An overload trip gets its delay from a steel plunger that a coil draws through silicone oil. This part holds oil and plunger, and must stay tight for the life of the breaker.

- Plunger: 8.1 mm diameter, 30.3 mm long, 10 mm stroke. The gap around it sets the delay and should be 0.1 mm.
- Steel cap: an 8.2 mm plug, 4.5 mm long, under a 9 mm flange that sits on the rim. It carries an O-ring, 6.5 × 1 mm, and has a groove 1.2 mm below the flange, 1.2 mm wide with a 7.5 mm root, to hold it in.
- The coil's paper sleeve is 9.1 mm inside.
- Steel carrier plate with a 9.1 mm hole. The rim stands 33.3 mm above its upper face. The joint is soldered before filling.
- Must not carry magnetic flux past the plunger.
- No heat once the oil is in.
- 200,000 a year.

It must be non-magnetic, easy to solder and without a seam, which suggests a one-piece brass cup. It is cold-extruded from a slug, ironed to depth and ground outside.

- The bore is 8.3 mm, for a 0.1 mm gap around the plunger. The outside is 9 mm, which leaves a 0.35 mm wall and fits the coil's sleeve.
- Inside length is plunger, stroke and plug: 30.3 + 10 + 4.5 = 44.8 mm. With a 1 mm floor the tube is 45.8 mm long.
- A collar, 9.9 mm across and 1.2 mm high, stands on the carrier plate. It sets the height and gives the solder a ledge.
- The mouth opens by 0.2 mm over 0.6 mm, so that the O-ring is not cut on its way in.
- After filling, a bead is rolled inward 1.2 mm below the rim, into the cap's groove. This closes the tube cold.

CAD program (FreeCAD, mm):

```python
"""Dashpot tube. A cup whose collar stands on the carrier plate. A bead is rolled into the cap's groove, cold.
The plate's upper face is at STRAP_Z, 22.5 mm above the origin."""

import FreeCAD as App
import Part
from FreeCAD import Vector

STRAP_Z = 22.5
POT_D = 9
POT_BORE = 8.3
POT_Z = (10, 55.8)
POT_FLOOR = 1
POT_COLLAR = (9.9, 1.2)
BEAD_R = (0.75, 0.5)  # outside and inside
POT_MOUTH = (0.2, 0.6)  # the O-ring's lead-in to ISO 3601-2, wide and deep
CRIMP_GROOVE = (7.5, 1.2, 1.2)
PLUNGER_Z = POT_Z[0] + POT_FLOOR
COIL_SLEEVE_Z = STRAP_Z + POT_COLLAR[1]

crimped = True

r, bore, rim = POT_D / 2, POT_BORE / 2, POT_Z[1]
bead = Vector(0, 0, rim - CRIMP_GROOVE[2])
mouth_z = rim - POT_MOUTH[1]

tube = Part.makeCylinder(r, rim - POT_Z[0], Vector(0, 0, POT_Z[0]))
collar = Part.makeCylinder(POT_COLLAR[0] / 2, COIL_SLEEVE_Z - STRAP_Z, Vector(0, 0, STRAP_Z))
tube = tube.fuse(collar).removeSplitter()

cavity = Part.makeCylinder(bore, mouth_z - PLUNGER_Z, Vector(0, 0, PLUNGER_Z))
mouth = Part.makeCone(bore, bore + POT_MOUTH[0], POT_MOUTH[1], Vector(0, 0, mouth_z))
cavity = cavity.fuse(mouth).removeSplitter()

if crimped:
    # the bead stands into the bore, and leaves a groove outside
    cavity = cavity.cut(Part.makeTorus(r, BEAD_R[0], bead))
    tube = tube.cut(Part.makeTorus(r, BEAD_R[1], bead))

result = tube.cut(cavity).removeSplitter()
Part.show(result)
```
